A laboratory robot arm stands on a welded steel column. This part is the column's foot and ties it to a concrete floor.

Positions are from the column's axis.
- Column: pipe, 220 mm outside, 4 mm wall, welded on centrally.
- Floor: four M16 anchors on a 340 mm square.
- Load: 116.5 kg of machine, and an overturning moment of up to about 2070 N m in any direction. It is made up of the shoulder drive's peak of 950 N m and the sideways push of the swinging arm, about 1120 N at the shoulder, 1 m above the floor.
- The floor is not level. One fitter must be able to set the column upright and hold it there until grout has set beneath.
- The pipe must stay open by at least 100 mm at this end, so that its inside can be washed and dries.
- Room: a 500 mm square.
- Indoors, 0 to 45 °C.
- 400 a year.

The plate has to spread an overturning moment from a 220 mm pipe to anchors 340 mm apart. I cut it by laser from 12.7 mm S235, which welds readily to the pipe.

The push is an estimate: with the arm upright and its moving mass taken at the elbow, 0.845 m above the shoulder, it is 950/0.845 = 1120 N. The worst case is a moment along the diagonal, where one anchor pulls 2070/0.481 = 4304 N. That bends the corner over 130 mm, from anchor to pipe: 4304 × 130/(346 × 12.7²/6) = 60 MPa, far below yield.

A 400 mm square leaves 21 mm of steel outside each Ø18 anchor hole. For levelling, four M8 threads go right through on a 280 mm square. Jacking screws there stand 88 mm outside the pipe, so a key reaches them, and the full plate thickness is thread. A Ø120 hole in the middle opens the pipe. Corners are rounded to 16 mm and the edges broken by 0.4 mm, since people walk past.

CAD program (FreeCAD, mm):

```python
"""Floor plate."""

import FreeCAD as App
import Part
from FreeCAD import Vector

PLATE_T = 12.7
PLATE_CORNER = 16
COLUMN_VENT = 120
FLOOR_PLATE, ANCHOR_SQUARE, ANCHOR_D, LEVELLING_SQUARE = 400, 340, 18, 280
EDGE_BREAK = 0.4


def square(side, z=0):
    return [Vector(x * side / 2, y * side / 2, z) for x in (-1, 1) for y in (-1, 1)]


def floor_plate_holes():
    """For the fitter's jacking screws, which level the column until the grout has set."""
    return [Part.makeCylinder(8 / 2, PLATE_T, p) for p in square(LEVELLING_SQUARE)]


plate = Part.makeBox(FLOOR_PLATE, FLOOR_PLATE, PLATE_T, Vector(-FLOOR_PLATE / 2, -FLOOR_PLATE / 2, 0))
plate = plate.makeFillet(PLATE_CORNER, [e for e in plate.Edges if e.BoundBox.ZLength > PLATE_T / 2])
plate = plate.cut([Part.makeCylinder(COLUMN_VENT / 2, PLATE_T)]
                  + [Part.makeCylinder(ANCHOR_D / 2, PLATE_T, p) for p in square(ANCHOR_SQUARE)])
plate = plate.makeChamfer(EDGE_BREAK, [e for e in plate.Edges if e.BoundBox.ZLength < 0.01])
plate = plate.cut(floor_plate_holes())

result = plate
Part.show(result)
```
